We need the top surface of a drone's left wing. x runs aft from the main spar, y outboard from the aircraft's centre.

- Root, at y 155: meets a fairing with a 12% thick, 2.5% cambered section from x −151 to 221.
- Lower skin: bonded on along both edges. It runs straight to y 1,604, where it spans x −51 to 215, then curves up into a winglet that ends at y 1,750, 102 mm higher, its front edge swept back until only x 150 to 206 is left.
- Foam webs along the span support the skin, 23 mm apart. At 2.5 g it is squeezed by an estimated 0.17%.
- Aileron: y 916.5 to 1,602.5, hinged at 81% of the chord.
- Two 12 mm bushes come through at y 597, x −33 and 155; two 12 mm screw seats at y 170, x −42 and 120.
- −20 to +45 °C, sun, 80 a year.

Wing and winglet are formed in one from ASA sheet, so there is no joint between them to align and fill. The winglet's sections stay upright, so the whole skin lifts straight off its tool. Sheet of 0.65 mm ends up about 0.5 mm thick.

That thickness is set by buckling. A simply supported strip 23 mm wide and 0.5 thick buckles at about 3.6 × (0.5 / 23)² = 0.17% strain. The bond to the webs holds its edges and should raise that to about 0.2%. But the sheet is only 0.45 mm thick at its thinnest, as drawn. There the same sums give 0.14% and about 0.16%, just under the expected 0.17%, so the skin as drawn can buckle at 2.5 g. It must be formed from 0.75 mm sheet instead, which leaves about 0.52 mm at the thinnest and buckles at about 0.22%. That margin is still thin and needs a load test.

Along the winglet's swept edge the sheet cannot follow the sharp corner, so it runs out in a lip of up to 1.8 mm over the seam.

A router then cuts the aileron's notch, whose front edge stops 4 mm ahead of the hinge line and shrouds the gap, and four 12.6 mm holes for the bushes and screw seats.

CAD program (FreeCAD, mm):

```python
"""Left upper wing skin. It is drawn as the right one and mirrored at the end, so outboard is -y in the result."""

import math
import FreeCAD as App
import Part
from FreeCAD import Vector

GLUE = 0.15  # bond line
SEAM = GLUE / 2  # off each formed half, for the bond line between the two
WING_X, WING_Z, INCIDENCE = 665, 337, 1  # the main spar's place
ROOT, TIP = 155, 1604
FRONT, BACK = (-151, -51), (221, 215)  # at the root and at the tip
THICK, CAMBER = 0.12, 0.025
HINGE, FLAP, SERVO = 0.81, 915, 1200
SKIN, EDGE = 0.45, 0.55  # wall at its thinnest (0.5 in the mean), and half of the trailing edge's thickness
TIPS = [  # moulded in one with the skins: y, z, cant, leading edge, trailing edge, thickness, camber
    (TIP, 0, 0, FRONT[1], BACK[1], THICK, CAMBER), (1634, 2, 8, -49, 213, 0.115, 0.021), (1660, 8, 19, -46, 212, 0.11, 0.017),
    (1684, 20, 32, -38, 211, 0.095, 0.012), (1705, 36, 43, -23, 210, 0.085, 0.006), (1723, 56, 53, 7, 209, 0.075, 0), (1737, 77, 60, 53, 208, 0.06, 0),
    (1745, 92, 63, 96, 207, 0.04, 0), (1750, 102, 65, 150, 206, 0.006, 0)]
WINGLET_LIP = (1.8, 1698, 1711)  # width of the upper skin's lip on the swept edge, and from where to where it grows
WINGLET_BRIDGE = [(1698, 0, 0), (1705, 0, 0), (1711, 0.5, 0.1), (1730, 0.5, 0.1), (1740, 0.45, 0.45), (1750, 0.1, 0.65)]  # y, sag and fill where the sheet bridges the corner behind the lip
AILERON_RIB = 912
OUTER_RIB = 1460
WING_STATIONS = (310, 455, 760, AILERON_RIB, 1060, 1330, OUTER_RIB)  # of the skins' sections
WING_LOCKS = (-42, 120)
WING_LOCK_Y = 170
SHROUD = 4
BOOM_X = 650
BOOM_Y = 597
BOOM_Z = 297
BOOM_STUDS = (-18, 170)
COLLAR_TOP = 26
BUSH_BODY = 12
Z = Vector(0, 0, 1)
WING_AT = App.Placement(Vector(WING_X, 0, WING_Z), App.Rotation(Vector(0, 1, 0), INCIDENCE))
BOOM_AT = App.Placement(Vector(BOOM_X, BOOM_Y, BOOM_Z), App.Rotation())
BOOM_IN_WING = WING_AT.inverse() * BOOM_AT


def spot(place, x=0, y=0, z=0):
    return place.multVec(Vector(x, y, z))


def spline(points):
    curve = Part.BSplineCurve()
    curve.interpolate(Points=points, Parameters=[float(k) for k in range(len(points))])
    return curve.toShape()


def blend(rows, at):
    """The values between rows (key, value, ...), on smooth curves that never overshoot."""
    k = min(max(sum(row[0] <= at for row in rows) - 1, 0), len(rows) - 2)
    step = lambda i: rows[i + 1][0] - rows[i][0]
    rate = lambda i, j: (rows[i + 1][j] - rows[i][j]) / step(i)

    def slope(i, j):
        if i in (0, len(rows) - 1):
            return rate(min(i, len(rows) - 2), j)
        a, b, p, q = rate(i - 1, j), rate(i, j), step(i - 1), step(i)
        return 3 * (p + q) / ((2 * q + p) / a + (q + 2 * p) / b) if a * b > 0 else 0

    h = step(k)
    t = (at - rows[k][0]) / h
    return [(1 + 2 * t) * (1 - t) ** 2 * rows[k][j] + t * (1 - t) ** 2 * h * slope(k, j) + t * t * (3 - 2 * t) * rows[k + 1][j] + t * t * (t - 1) * h * slope(k + 1, j)
            for j in range(1, len(rows[0]))]


def foil_point(front, back, thick, camber, v, inset=0, edge=EDGE):
    """A point (x, z) of a NACA four-digit section. v runs from -1 at the trailing edge below, round the nose, to 1 above; its square is the share of the chord."""
    def outer(v):
        u, chord = v * v, back - front
        mean = camber * ((0.8 * u - u * u) / 0.16 if u < 0.4 else (0.2 + 0.8 * u - u * u) / 0.36)
        half = 5 * thick * (0.2969 * abs(v) - 0.126 * u - 0.3516 * u ** 2 + 0.2843 * u ** 3 - 0.1036 * u ** 4) + edge * u / chord
        return complex(front + u * chord, (mean + math.copysign(half, v)) * chord)

    along = outer(v + 1e-4) - outer(v - 1e-4)
    point = outer(v) - 1j * inset * along / abs(along)
    return point.real, point.imag


def foil(y):
    """Leading edge, trailing edge, thickness and camber at a station."""
    share = (y - ROOT) / (TIP - ROOT)
    front, back = (a + (b - a) * share for a, b in (FRONT, BACK))
    return front, back, THICK, CAMBER


def skin_z(x, y):
    front, back, *_ = foil(y)
    aim = x
    for _ in range(4):
        at, z = foil_point(*foil(y), math.sqrt(min(max((aim - front) / (back - front), 0), 1)))
        aim += x - at
    return z


def half_foil(section, inset=0, edge=EDGE):
    """Points (x, z) on the upper face of a section, from the seam in its leading edge to its trailing edge."""
    points = [foil_point(*section, k / 20, inset, edge) for k in range(21)]
    return [(points[0][0], SEAM), *[(x, max(z, 1.4 * SEAM)) for x, z in points[1:-1]], (section[1], points[-1][1])]


def tip_stations():
    """Close at the root, where the tip leaves the straight panel, and at the end, where its leading edge sweeps back."""
    return [TIP, TIP + 2, *[a[0] + (b[0] - a[0]) * k / 3 for a, b in zip(TIPS, TIPS[1:]) for k in (1, 2, 3)]]


def tip_line(y):
    """The inner face of the tip's skin, as x + iz. Its sections stay upright, so that both moulds draw along z; toward its end its rows give the inside, and the skins meet."""
    rise, cant, *section = blend(TIPS, y)
    depth = SKIN * min(1.6 * (y - TIP) / (TIPS[-1][0] - TIP), 1)
    return [complex(x, rise + z / math.cos(math.radians(cant))) for x, z in half_foil(section, SKIN - depth, EDGE - depth)]


def winglet_top(y):
    """One wall off the inside, however the winglet rises and sweeps. On the swept edge it runs out in a lip over the seam."""
    inside, before, after = (tip_line(y + dy) for dy in (0, -0.1, 0.1))
    normals = [-1, *[1j * (b - a) / abs(b - a) for a, b in zip(inside, inside[2:])], 1j]
    drifts = [(b - a) / 0.2 for a, b in zip(before, after)]
    points = [point + normal * SKIN * math.hypot(1, max((drift / normal).real, -0.7)) for point, normal, drift in zip(inside, normals, drifts)]
    wide, start, end = WINGLET_LIP
    share = min(max((y - start) / (end - start), 0), 1)
    points[0] += complex(-share * wide * math.hypot(1, drifts[0].real), SKIN * math.hypot(1, drifts[0].imag))
    sag, fill = blend(WINGLET_BRIDGE, max(y, start))
    points[2:4] = points[2] + 1j * fill, points[3] + 0.4j * fill
    points[1] += share * ((points[0] + points[2]) / 2 - points[1]) - 1j * sag
    return points


def skin_line(y, inset=0):
    """The skin's outer face at a station, or with the wall as inset its inner face."""
    if y > TIP:
        return [Vector(point.real, y, point.imag) for point in (tip_line(y) if inset else winglet_top(y))]
    (nose, seam), *rest = half_foil(foil(y), inset)
    return [Vector(x, y, z) for x, z in [(nose, seam if inset else seam + SKIN), *rest]]


def skin_section(y):
    """Between the two faces. The outer one starts off the seam, so the nose has a land."""
    outer, inner = skin_line(y), skin_line(y, SKIN)
    nose = [inner[0], Vector(outer[0].x, y, inner[0].z), outer[0]]
    return Part.Wire([spline(outer), Part.makeLine(outer[-1], inner[-1]), spline(inner[::-1]), *Part.makePolygon(nose).Edges])


def hinge_point(y):
    """On the hinge line, as seen from above."""
    front, back, *_ = foil(y)
    return Vector(front + HINGE * (back - front), y, 0)


def on_hinge(y, x=0):
    """A point at station y, x behind the hinge line, as seen from above."""
    along = (hinge_point(TIP) - hinge_point(FLAP)).normalize()
    aft = along.cross(Z).normalize()
    origin = hinge_point(FLAP) + aft * x
    return origin + along * ((y - origin.y) / along.y)


def flap_cut():
    """The notch for the control surface."""
    a, b = (on_hinge(y, -SHROUD) for y in (FLAP, TIP + GLUE))
    corners = [(a.x, a.y, 3), (b.x, b.y, 2), (BACK[0] + 90, b.y, 0), (BACK[0] + 90, a.y, 0)]
    points = [Vector(x, y, -50) for x, y, radius in corners]
    notch = Part.Face(Part.makePolygon(points + points[:1])).extrude(Vector(0, 0, 100))
    for x, y, radius in corners:
        if radius:
            notch = notch.makeFillet(radius, [e for e in notch.Edges if e.CenterOfMass.distanceToPoint(Vector(x, y, 0)) < 0.01])
    return notch


def bush_height(x):
    """Height of a hardpoint bush above its collar."""
    point = spot(BOOM_IN_WING, x)
    above = lambda dx: skin_z(point.x + dx, BOOM_Y) - spot(BOOM_IN_WING, x + dx, 0, COLLAR_TOP).z
    return math.ceil(max(above(dx) for dx in (-8, 0, 8)) + 0.3)


def skin_holes():
    """Openings that the router cuts in the skin."""
    round_hole = lambda x, y, d: Part.makeCylinder(d / 2, 100, Vector(x, y, -50))
    holes = []
    for x in BOOM_STUDS:
        point = spot(BOOM_IN_WING, x, 0, COLLAR_TOP + bush_height(x))
        holes.append(round_hole(point.x, point.y, BUSH_BODY + 0.6))
    holes += [round_hole(x, WING_LOCK_Y, 12.6) for x in WING_LOCKS]
    return holes


def skin():
    """The upper half of a wing with its winglet."""
    ribs = [ROOT, *sorted((*WING_STATIONS, BOOM_Y, SERVO - 18)), TIP]
    straight = Part.makeLoft([skin_section(y) for y in ribs], True, True)
    winglet = Part.makeLoft([skin_section(y) for y in tip_stations()], True, False, False, 8)
    shell = straight.fuse(winglet).removeSplitter()
    return shell.cut([flap_cut(), *skin_holes()]).removeSplitter()


piece = skin()

result = piece.mirror(Vector(0, 0, 0), Vector(0, 1, 0))
Part.show(result)
```
